Circuit boards in a mobile robot must stand clear of the plates that carry them.

- Five places under a power board: a 2.9 × 16 mm tapping screw passes the 1.6 mm board, the gap and a 2 mm floor, and needs at least 6 mm of thread in the post below.
- Four places under a localiser board: an M3 screw passes through. Components reach 1.5 mm below this board.
- Board holes are 3.2 mm; tracks and parts keep out of a 7 mm circle round each.
- The screws are tightened by hand, and the boards must not sink or tilt afterwards.
- Dry indoor air, vibration from driving.
- Nine in each robot, 180 a year.

One length should serve both boards. The power board's screw allows 16 − 1.6 − 2 − 6 = 6.4 mm at most. At 6 mm it keeps 6.4 mm of thread, and the localiser's lowest components have 4.5 mm of air under them.

The bore of 3.2 mm passes both the 2.9 and the 3 mm screw. An outside diameter of 6 mm stays inside the 7 mm circle and leaves a ring 1.4 mm wide to stand on.

Brass doesn't creep under a tightened screw as a plastic spacer would, so the boards keep their height. It also turns cleanly: each piece is drilled and parted from bar, then nickel-plated against tarnish.

The model, in build123d:

```python
"""Board spacer."""

from build123d import *

SPACER_D = 6
SPACER_BORE = 3.2
MID_SPACER = 6
CUT = Mode.SUBTRACT


def bosses(axis, spots, d, span, mode=Mode.ADD):
    """Cylinders along "x", "y" or "z" over a span; a spot gives the other two coordinates."""
    k = "xyz".index(axis)
    with Locations(*[(*spot[:k], sum(span) / 2, *spot[k:]) for spot in spots]):
        Cylinder(d / 2, abs(span[1] - span[0]), rotation=((0, 90, 0), (90, 0, 0), (0, 0, 0))[k], mode=mode)


def holes(axis, spots, d, span=(-400, 400)):
    bosses(axis, spots, d, span, CUT)


ORIGIN = [(0, 0)]
outside = SPACER_D
bore = SPACER_BORE
high = MID_SPACER

with BuildPart() as p:
    bosses("z", ORIGIN, outside, (0, high))
    holes("z", ORIGIN, bore)

result = p.part
```
